In crashes, the arm tips of our racing quadcopter often hit gates and the ground. This part cushions the tip and carries two light strips past the motor. 1,200 a year.

Datum: motor axis, u outward along the arm, v across it, heights from the arm's underside. The arm is 6 mm thick and 22 mm wide. Its widened tip has corners at (24, ±4), (9, ±18.5), (-6, ±18.5) and (-20, ±11), rounded to radii of 3, 6, 6 and 10 mm.

The part goes on from below. Four M3 motor screws come up on a 19 mm circle, at 45 degrees to the arm. Each has a 6.9 mm flange and a steel sleeve, 5 mm outside and 2.5 mm long, which bears on the arm. The shaft's end needs an 8 mm hole.

The strips, 5 mm wide and 1.8 mm thick, come along both arm edges at mid-height. They must swing out round the 34 mm motor and end just past its axis, protected from scrapes.

It must give under a blow and spring back, so it is TPU. At 1,200 a year, injection moulding pays, and a shape symmetrical about the arm's line lets one mould serve every corner.

The part is a tray, 11.3 mm high. Its pocket follows the arm tip with 0.25 mm of play, and its rim stands 2.5 mm above the arm. The floor is 2.8 mm thick against 2.5 mm sleeves, so the screw flanges pinch it by 0.3 mm while the steel carries the clamping force.

Each strip lies in a groove 5.4 mm wide and about 2.2 mm deep, which leaves it just below the surface. Ramps at the mouth lead it off the arm's edge. The grooves are undercuts, so two slides in the mould form them.

Walls have 1 degree of draft. Slots cored from below thin the thick parts of the rim and leave 2.5 mm of skin on top. The outer end is thick too, 7.6 mm from pocket to outside: left solid, it would sink in the mould and give less under a blow. A slit through the 2.5 mm of rim above the arm would hardly let it give. So a slot cored from below crosses this end too: 3 mm wide, 8.8 mm deep like the others, with its end radii centred at (28, ±3). It leaves a wall of about 2 mm on either side.

CAD program (FreeCAD, mm):

```python
"""Motor guard. A soft tray under the arm tip, with a raised rim that carries the light strips round the motor.

z = 0 is the tray's underside, 2.8 below the arm's underside."""

import math
import FreeCAD as App
import Part
from FreeCAD import Vector

ARM_T = 6
ARM_W = 22
ARM_TIP = [(24, 4, 3), (9, 18.5, 6), (-6, 18.5, 6), (-20, ARM_W / 2, 10)]
MOTOR_PCD, SHAFT_RELIEF = 19, 8  # four M3 on the 19 mm motor circle
STRIP_W = 5
STRIP_SEAT = [(-46, ARM_W / 2, 15), (-8.6, 26.6, 33), (13.9, 24.4, 18), (32.2, 0, 10)]  # floor of the strip's groove, on round the tip
STRIP_END = 5.5
GROOVE_DEEP = 2.2
GUARD_MOUTH = -37
GUARD_FLOOR = 2.8
GUARD_RIM = 2.5
GUARD_PLAY = 0.25
GUARD_BEVEL = 1.2
GUARD_H, GROOVE_W = GUARD_FLOOR + ARM_T + GUARD_RIM, STRIP_W + 0.4
GROOVE_Z = GUARD_FLOOR + (ARM_T - GROOVE_W) / 2
DRAFT = 1  # the guards are moulded
GUARD_CORES = [((-25, 15.5), (-13, 20.2), 4), ((-6, 22.3), (6, 22), 2.4), ((14, 19.7), (23, 10.2), 3.6)]  # slots in the rim's underside: ends and width
END_CORE_AT, END_CORE = 28, (6, 3)  # one more slot, across the outer end: distance between its end centres, and width
SLEEVE_D = 5
ROTORS = {"front left": (1, -1, 64), "front right": (-1, -1, -2), "rear right": (-1, 1, -1), "rear left": (1, 1, 60)}
CORNERS = [(sx, sy) for sx, sy, _ in ROTORS.values()]


def four(x, y):
    return [(sx * x, sy * y) for sx, sy in CORNERS]


def both_edges(half):
    return half + [(u, -v, *rest) for u, v, *rest in reversed(half) if v]


def outline(corners, z=0, grow=0):
    """The closed wire through corners (x, y) or (x, y, radius), at height z, grown all round."""
    points = [Vector(c[0], c[1], z) for c in corners]
    radii = [c[2] if len(c) > 2 else 0 for c in corners]
    count = len(points)
    area = sum(points[i - 1].cross(points[i]).z for i in range(count))
    turn = 1 if area > 0 else -1
    bends = []  # start, middle and end of each corner's arc
    for i in range(count):
        a = (points[i] - points[i - 1]).normalize()
        b = (points[(i + 1) % count] - points[i]).normalize()
        normal_a = Vector(a.y, -a.x, 0) * turn
        normal_b = Vector(b.y, -b.x, 0) * turn
        corner = points[i] + (normal_a + normal_b) * (grow / (1 + normal_a.dot(normal_b)))
        if radii[i]:
            convex = a.cross(b).z * turn > 0
            radius = radii[i] + (grow if convex else -grow)
            half = a.getAngle(b) / 2
            reach = radius * math.tan(half)
            middle = corner + (b - a).normalize() * (radius / math.cos(half) - radius)
            bends.append((corner - a * reach, middle, corner + b * reach))
        else:
            bends.append((corner, None, corner))
    edges = []
    for i, (start, middle, end) in enumerate(bends):
        edges.append(Part.LineSegment(bends[i - 1][2], start).toShape())
        if middle is not None:
            edges.append(Part.Arc(start, middle, end).toShape())
    return Part.Wire(edges)


def drafted(corners, z, height, grow, angle):
    """A solid on that outline, its sides leaning in by the angle."""
    top_grow = grow - height * math.tan(math.radians(angle))
    return Part.makeLoft([outline(corners, z, grow), outline(corners, z + height, top_grow)], True, True)


def slot(a, b, width, z):
    """The outline of a slot between end centres a and b, at height z."""
    a, b = Vector(a[0], a[1], z), Vector(b[0], b[1], z)
    along = (b - a).normalize() * (width / 2)
    across = Vector(-along.y, along.x, 0)
    return Part.Wire([
        Part.LineSegment(a - across, b - across).toShape(),
        Part.Arc(b - across, b + along, b + across).toShape(),
        Part.LineSegment(b + across, a + across).toShape(),
        Part.Arc(a + across, a - along, a - across).toShape(),
    ])


MOTOR_HOLES = four(*[MOTOR_PCD / 2 * math.sqrt(0.5)] * 2)
(U0, _, _), (U1, V1, _), (U2, V2, _), _ = STRIP_SEAT
STRIP_RUN = [*STRIP_SEAT[:2], (STRIP_END, V1 + (V2 - V1) * (STRIP_END - U1) / (U2 - U1), 0)]


def seat_v(u):
    """The groove's floor along its first straight."""
    return ARM_W / 2 + (u - U0) * (V1 - ARM_W / 2) / (U1 - U0)


def groove_plan(side, out):
    """The lower face of a strip's groove, from its floor out to v = out."""
    corners = [*STRIP_RUN[1:], (STRIP_END + 0.1 * (out - STRIP_RUN[-1][1]), out, 0), (U0, out, 0), (U0, ARM_W / 2, 0)]
    return Part.Face(outline([(u, side * v, r) for u, v, r in corners], GROOVE_Z))


pocket = drafted(both_edges([*ARM_TIP, (U0, ARM_W / 2, 0)]), GUARD_FLOOR, GUARD_H, GUARD_PLAY, -DRAFT)

# leads the strips off the arm
flank = [(u, seat_v(u) + 0.4) for u in (GUARD_MOUTH + 4, GUARD_MOUTH - 5)]
ramp = drafted(both_edges(flank), 0, GROOVE_Z + GROOVE_W, 0, DRAFT).cut(pocket)

# the mouth's corners have a radius of 2.5 once grown
mouth = GUARD_MOUTH + GROOVE_DEEP
rim = both_edges([(mouth, seat_v(mouth), 2.5 - GROOVE_DEEP), *STRIP_SEAT[1:]])
guard = drafted(rim, 0, GUARD_H, GROOVE_DEEP, DRAFT).cut(pocket)
guard = guard.makeChamfer(GUARD_BEVEL, [e for e in guard.Edges if e.CenterOfMass.z > GUARD_H - 0.01])
guard = guard.fuse(ramp).removeSplitter()

for side in (1, -1):
    guard = guard.cut(groove_plan(side, V1 + 2 * GROOVE_DEEP).extrude(Vector(0, 0, GROOVE_W)))

slots = [((a[0], side * a[1]), (b[0], side * b[1]), width) for a, b, width in GUARD_CORES for side in (1, -1)]
# lets the outer end give
slots.append(((END_CORE_AT, -END_CORE[0] / 2), (END_CORE_AT, END_CORE[0] / 2), END_CORE[1]))
core_h = GUARD_H - GUARD_RIM
narrowing = 2 * core_h * math.tan(math.radians(DRAFT))
for a, b, width in slots:
    core = Part.makeLoft([slot(a, b, width, 0), slot(a, b, width - narrowing, core_h)], True, True)
    guard = guard.cut(core)

for x, y in MOTOR_HOLES:
    guard = guard.cut(Part.makeCylinder(SLEEVE_D / 2, GUARD_H, Vector(x, y, 0)))
guard = guard.cut(Part.makeCylinder(SHAFT_RELIEF / 2, GUARD_H))

result = guard.removeSplitter()
Part.show(result)
```
